Under four of a spray drone's arms hangs a fork with two nozzles, and this piece carries the fork. Heights count down from the arm tube's axis. The upper socket has an 18.2 mm bore from 44 to 85 mm, closed at its top; the fork's head has the same bore from 172 to 190 mm, closed at its lower end. The prongs pivot at 206 mm, where a careless hand or a branch may push sideways with 50 N. Hoses run outside. Pesticide wets it every day. The yearly need is 400.

A plain round tube fills both sockets and can be turned to line up the fork before it is fixed. Phenolic laminate tube is light, doesn't corrode in spray liquid and only needs sawing to length.

The outside is 18 mm, which leaves 0.1 mm all round in the 18.2 mm bores for adhesive. The length is 190 - 44 = 146 mm, so the tube reaches the bottom of both sockets.

The wall is 1.5 mm. The worst section is at the upper socket's mouth, 121 mm above the pivots: 50 N x 121 mm = 6.1 N m, and over 296 mm³ that is 20 N/mm². There are no holes, so nothing weakens the tube there.

The model, in CadQuery:

```python
"""Lance tube. z runs up from its lower end, which lies 190 mm below the arm tube's axis."""

import cadquery as cq

LANCE_D = 18
LANCE_WALL = 1.5
LANCE_Z = (-44, -190)

d = LANCE_D
wall = LANCE_WALL
length = LANCE_Z[0] - LANCE_Z[1]

result = cq.Workplane("XY").circle(d / 2).circle(d / 2 - wall).extrude(length)
```
